This piece carries the magnet ring of a frameless motor on an 8 mm screw shaft and passes on 0.19 N·m, and 0.23 N·m at the driver's peak current, at up to 1400 rpm, both ways. One per gripper, 300 a year.

Measure downward from the lower face of the thrust bearing's inner ring, which you may touch only inside 10.8 mm diameter. The magnet ring has a 17 mm bore, is 16 mm long and must start at 1.6 mm; it gets bonded. The shaft is 7.98 mm and ends at 14.2 mm, but down to 0.5 mm it is the bearing's seat, 8 mm k5, so up to 8.007 mm. It carries a 2 mm wide key from 1.5 to 9.5 mm, whose top is 4.8 mm from the axis. A clamp piece, 11 mm across, screws into the shaft's end and presses your part against the bearing; its face stands at 14.5 mm. Down to 1.2 mm, the fixed housing leaves a 19.6 mm hole round you.

Everything here is concentric, so I turn it from 6061 bar in one setting, ream the 8 mm bore and broach the keyway right through.

The outside is 16.97 mm, which leaves a thin bond line in the magnet ring. An 18.5 mm flange stops the ring at 1.6 mm, so its height does not depend on the adhesive, and still turns 0.55 mm clear of the housing. Above it a 10.8 mm spigot touches only the bearing's inner ring.

The hub is 14.5 mm long, 0.3 mm beyond the shaft's end, so the clamp piece presses on the hub and not on the shaft. The bearing's seat reaches 0.2 mm past the bore's 0.3 mm lead-in, where the fit can be 0.007 mm tight; the clamp piece draws the hub over that. The keyway is 2.02 mm wide and reaches 5.05 mm from the axis, 0.25 mm over the key. Peak torque puts 230 / 4 = 58 N on the key. Over 0.8 × 6 mm that is 12 MPa, which aluminium takes easily.

The model, in CadQuery:

```python
"""Rotor hub. z points up, and the bearing's lower face, from which the brief measures downward, is at z = 29.5."""

import cadquery as cq

LEAD_IN = 0.3
SCREW_D = 8
STACK = 15
STATOR_Z = 12.4
ROTOR_BORE = 17
ROTOR_OVER = 0.5
THRUST_Z = 29.5
RING_SHOULDER = 10.8
HUB_Z, HUB_FLANGE_D, HUB_FLANGE_H = 15, 18.5, 1.1
KEYWAY = (2.02, 5.05)


def turned(profile):
    """A piece about z from its half section, as (diameter, z)."""
    points = [(d / 2, z) for d, z in profile]
    return cq.Workplane("XZ").polyline(points).close().revolve(360, (0, 0, 0), (0, 1, 0))


def reamed(body, d):
    """Through hole, H7, with a lead-in at both ends."""
    return (
        body.faces(">Z").workplane(origin=(0, 0, THRUST_Z)).hole(d)
        .edges(cq.selectors.RadiusNthSelector(0)).chamfer(LEAD_IN)
    )


seat, d, c = STATOR_Z + STACK + ROTOR_OVER, ROTOR_BORE - 0.03, LEAD_IN
hub = turned([(0, HUB_Z), (d - 2 * c, HUB_Z), (d, HUB_Z + c), (d, seat), (HUB_FLANGE_D, seat), (HUB_FLANGE_D, seat + HUB_FLANGE_H),
              (RING_SHOULDER, seat + HUB_FLANGE_H), (RING_SHOULDER, THRUST_Z), (0, THRUST_Z)])
hub = reamed(hub, SCREW_D)
hub = hub.cut(cq.Workplane("XY").box(KEYWAY[1], KEYWAY[0], THRUST_Z + 1, centered=(False, True, False)))

result = hub
```
